- Swings 90° on a gripper's shaft and carries the user's finger. Datum: middle of the shaft's axis; y along it, z toward the tip, x toward the flange when the jaw lies flat.
- Shaft: 14.97 mm, 100 long, with 8 mm cross holes along z at y ±43 for 8 x 30 spring pins.
- The jaw straddles a head 70 wide, whose cover reaches 23.5 from the axis. It also keeps the shaft from sliding.
- Lying flat, it passes over a flange 5.4 below the axis that reaches out to z 35.8, and a body 13 below.
- The second jaw's axis is 28.5 away; both close 1° past parallel.
- Finger pattern (y, z from its centre): M6 at (0, 0), (20, -7), (-20, 7); 6 mm dowels at (28.5, 4.5), (-28.5, -4.5). Screw heads face the flange.
- Loads at rest, singly: 203 N; 48 N m about y, 86 about x, 59 about z.
- 600 a year.

The twist of 59 N m asks for two arms, so the jaw is a U. I cut it from a 6061-T6 extrusion and ream the shaft hole while the piece is still solid, which keeps both eyes in line.

The crossbar starts at z 25, 1.5 outside the cover, and ends at 49, with the finger pattern at its middle. It is 9 thick, so its lower face clears the flange by 0.9. Two screw heads swing over the flange and are sunk 5.5; the third passes outside it.

The arms have a 12 mm radius, 1 mm clear of the body. They are 70.15 apart and hard anodised, since they rub on the head. The shaft hole and the dowel holes are plugged meanwhile: the coating would close them by 0.03, which can take all the shaft's play and keeps the dowels out. Beside the crossbar they are relieved by 0.25, so they bear only round the shaft.

Holes of 8 mm run down from the tip for the pins. The inner pads still miss each other by 0.8 at 1° past parallel.

The model, in CadQuery:

```python
"""Jaw."""

import cadquery as cq

LEAD_IN = 0.3
HEAD_W = 70
SHAFT_BORE = 15  # H7 in both eyes
JAW_W, JAW_L, ARM_R = 100, 49, 12
END_PLAY = 0.15  # of a jaw on the head, 0.09 once both are hard anodised
JAW_GAP = HEAD_W + END_PLAY
ARM_RELIEF, RELIEF_R = 0.25, 8  # beside the crossbar, so that the arms bear on the head only round the shaft
PAD, BAR_FROM, BAR_T = 1, 25, 9
JAW_PIN_Y = 43
PIN_D = 8
FINGER_Z, FINGER_SCREW_D, FINGER_DOWEL_D = 37, 6.3, 6  # finger face: 3 x 6.3 and 2 x 6 H8
FINGER_SCREW_STEP, FINGER_DOWEL_STEP = (20, -7), (28.5, 4.5)
FINGER_CBORE_D, FINGER_CBORE_DEPTH = 10.5, 5.5  # for M6 heads to ISO 4762
FINGER_SCREWS = [(k * FINGER_SCREW_STEP[0], FINGER_Z + k * FINGER_SCREW_STEP[1]) for k in (-1, 0, 1)]
FINGER_DOWELS = [(k * FINGER_DOWEL_STEP[0], FINGER_Z + k * FINGER_DOWEL_STEP[1]) for k in (-1, 1)]


def through_hole(d, length, lead=LEAD_IN):
    """A through hole along z, centred, with a lead-in at each end."""
    r, h = d / 2, length / 2
    return (
        cq.Workplane("XZ")
        .polyline([(0, h), (r + lead, h), (r, h - lead), (r, lead - h), (r + lead, -h), (0, -h)])
        .close()
        .revolve(360, (0, 0, 0), (0, 1, 0))
    )


def jaw_section():
    """An arm seen along its shaft, with the pad on its inner side."""
    return (
        cq.Workplane("XZ")
        .moveTo(-ARM_R, 0)
        .threePointArc((0, -ARM_R), (ARM_R, 0))
        .lineTo(ARM_R, JAW_L)
        .lineTo(-ARM_R - PAD, JAW_L)
        .lineTo(-ARM_R - PAD, BAR_FROM)
        .lineTo(-ARM_R, BAR_FROM - PAD / 2)
        .close()
    )


section, eye = jaw_section(), through_hole(SHAFT_BORE, JAW_W)
screw, dowel = through_hole(FINGER_SCREW_D, BAR_T), through_hole(FINGER_DOWEL_D, BAR_T)
jaw = section.extrude(JAW_W / 2, both=True)

# Between the arms only the crossbar is left
gap = cq.Workplane("XY").box(JAW_L, JAW_GAP, JAW_L).translate((0, 0, BAR_FROM - JAW_L / 2))
relief = (
    cq.Workplane("YZ", origin=(BAR_T / 2, 0, 0))
    .center(0, BAR_FROM - RELIEF_R + JAW_L / 2)
    .rect(JAW_GAP + 2 * ARM_RELIEF, JAW_L)
    .extrude(ARM_R)
    .edges("|X")
    .fillet(RELIEF_R)
)
jaw = jaw.cut(gap).cut(relief).cut(relief.mirror("YZ"))

jaw = jaw.cut(eye.rotate((0, 0, 0), (1, 0, 0), 90))
jaw = (
    jaw.faces(">Z")
    .workplane(origin=(0, 0, JAW_L))
    .pushPoints([(0, JAW_PIN_Y), (0, -JAW_PIN_Y)])
    .cskHole(PIN_D, PIN_D + 2 * LEAD_IN, 90)
)
for places, hole in ((FINGER_SCREWS, screw), (FINGER_DOWELS, dowel)):
    for y, z in places:
        jaw = jaw.cut(hole.rotate((0, 0, 0), (0, 1, 0), 90).translate((0, y, z)))

# The two screw heads that swing down over the flange are sunk; the inner seat opens to the bar's edge
inner_y, inner_z = FINGER_SCREWS[-1]
seats = (
    cq.Workplane("YZ", origin=(BAR_T / 2, 0, 0))
    .pushPoints(FINGER_SCREWS[1:])
    .circle(FINGER_CBORE_D / 2)
    .extrude(-FINGER_CBORE_DEPTH)
)
opening = (
    cq.Workplane("YZ", origin=(BAR_T / 2, 0, 0))
    .center(inner_y, inner_z - FINGER_CBORE_D / 2)
    .rect(FINGER_CBORE_D, FINGER_CBORE_D)
    .extrude(-FINGER_CBORE_DEPTH)
)
jaw = jaw.cut(seats.union(opening))

result = jaw
```
